We need something to hold the battery down in our counter-top serving robot. The battery weighs 1.5 kg and stands through a window in the chassis plate. Take the plate's top face as zero height, and the middle of the four M4 threads as zero in plan. The threads are at 10 mm fore and aft and 89 mm to each side. The battery is 151 mm wide, centred between them, and its top is at 94 mm. It reaches at least 40 mm fore and aft of the middle. A foam pad, 32 x 131 and 6 mm thick, goes on top of the battery and should be squeezed by about a third. The deck above starts at 110 mm.

A hatch carries the battery from below. When the robot is tilted or turned over, the battery hangs on this part; allow 45 N with bumps. The air is damp at times. We build 50 a year.

The part has to bridge a 151 mm battery and press on its pad, with feet on four given threads. One strip of 1.5 mm mild steel does this with four bends and no tool of its own. It is laser cut, bent and zinc plated against damp.

The underside of the bridge is at 98 mm. That leaves 4 mm for the 6 mm pad, so the pad is squeezed by a third. The legs clear the battery by 0.5 mm on each side and keep it from shifting sideways.

The strip is 36 mm wide, which covers the pad and takes two screws per foot, 20 mm apart. Under 45 N spread over the 153 mm span, the bending moment is 45 x 153 / 8 = 860 N·mm. The section modulus is 36 x 1.5² / 6 = 13.5 mm³, so the stress is 64 MPa, well below the steel's 235.

The feet end at 96 mm, 7 mm beyond the screws, with corners rounded to 4 mm. The top lies at 99.5 mm, clear of the deck.

The part in build123d (millimetres):

```python
"""Battery strap."""

from build123d import *

CLEAR = {3: 3.4, 4: 4.5, 5: 5.5}  # clearance holes by thread
CHASSIS_Z, CHASSIS_T = 24, 4
FLOOR = CHASSIS_Z + CHASSIS_T
BATTERY = (95, 151, 98)
STRAP_T, STRAP_X, STRAP_W, STRAP_TOE, PAD_T = 1.5, 73, 36, 96, 6
STRAP_SCREWS = [(STRAP_X + x, y) for x in (-10, 10) for y in (-89, 89)]
BATTERY_TOP = CHASSIS_Z + BATTERY[2]
STRAP_TOP = BATTERY_TOP - FLOOR + PAD_T - 2  # squeezes the pad by a third
SIDES = (-1, 1)  # right, left


def rods(plane, places, diameter, start, end):
    """Cylinders square to a plane, for holes and bosses."""
    return [Solid.make_cylinder(diameter / 2, end - start, Plane(plane.from_local_coords((u, v, start)), plane.x_dir, plane.z_dir)) for u, v in places]


def bent(plane, line, thickness, inside=None):
    """The section of a sheet that is bent square along a middle line; the inside radius is one thickness unless given."""
    points = [Vector(p) for p in line]
    ways = [Vector(), *[(b - a).normalized() for a, b in zip(points, points[1:])], Vector()]
    faces = [[p + Vector(0, 0, side).cross(a + b) * thickness / 2 for p, a, b in zip(points, ways, ways[1:])] for side in SIDES]
    with BuildSketch(plane) as section:
        with BuildLine():
            for side, face in zip(SIDES, faces):
                start = face[0]
                for corner, a, b in zip(face[1:-1], ways[1:], ways[2:]):
                    turn = a.cross(b).Z
                    radius = (inside or thickness) + thickness * (side * turn < 0)
                    start = JernArc(Line(start, corner - a * radius) @ 1, a, radius, 90 * turn) @ 1
                Line(start, face[-1])
            for end in (0, -1):
                Line(faces[0][end], faces[1][end])
        make_face()
    return section.sketch


XY = Plane.XY
FRONT = Plane.YZ  # u is y, v is z; it looks forward


def shifted(places, x=0, y=0):
    return [(u + x, v + y) for u, v in places]


t = STRAP_T
half, high = BATTERY[1] / 2 + 0.5 + t / 2, STRAP_TOP + t / 2
with BuildPart() as strap:
    extrude(bent(FRONT, [(-STRAP_TOE, t / 2), (-half, t / 2), (-half, high), (half, high), (half, t / 2), (STRAP_TOE, t / 2)], t), STRAP_W / 2, both=True)
    fillet([e for e in strap.edges().filter_by(Axis.Z) if abs(e.center().Y) > STRAP_TOE - 0.1], 4)
    add(rods(XY, shifted(STRAP_SCREWS, -STRAP_X), CLEAR[4], 0, t), mode=Mode.SUBTRACT)

result = strap.part
```
